In a servo motor, this part keeps the outer ring of a 35 x 80 x 21 ball bearing in its iron housing against 400 N of thrust from the shaft. The ring's end face, our datum, reaches inward to 69.2 mm diameter and stands 0.2 mm proud of the housing's floor, which has four M5 threads on a 93 mm circle and lies in a recess of 105.4 mm diameter, 2 mm deep. A 44 mm shaft turns through the middle, the windings leave 126 mm of diameter, and the rotor begins 22 mm behind the datum; 3,000 are needed yearly.

A flat ring does the whole job, so it is laser cut from S235 plate, drilled and zinc plated. The outside is 105 mm, which drops into the recess with 0.2 mm a side and centres itself.

The 70 mm bore covers the ring's face over nearly 5 mm, but stays off the bearing's seal and clears the turning shaft by 13 mm a side.

Because the bearing stands 0.2 mm proud, the plate touches the ring and not the floor. The screws sit 6.5 mm outside the ring and try to tip the plate. At 6.35 mm thick, and 3 kN a screw, it tips by about 0.05 mm over that distance, so the gap stays open and the ring stays clamped. Four 5.5 mm holes pass the screws, whose heads end 11.4 mm behind the datum, short of the rotor.

The part in OpenSCAD (millimetres):

```openscad
// Bearing retainer.

$fn = 192;

CLEAR_5 = 5.5;
RETAINER_D = 105;
RETAINER_BORE = 70;
RETAINER_T = 6.35;
RETAINER_PCD = 93;

eps = 0.01;

module ring_of(count, pcd, start = 0) {
    for (k = [0 : count - 1])
        rotate([0, 0, start + 360 * k / count])
            translate([pcd / 2, 0, 0])
                children();
}

module retainer() {
    difference() {
        cylinder(d = RETAINER_D, h = RETAINER_T);
        translate([0, 0, -eps])
            cylinder(d = RETAINER_BORE, h = RETAINER_T + 2 * eps);
        ring_of(4, RETAINER_PCD, 45)
            translate([0, 0, -eps])
                cylinder(d = CLEAR_5, h = RETAINER_T + 2 * eps);
    }
}

retainer();
```
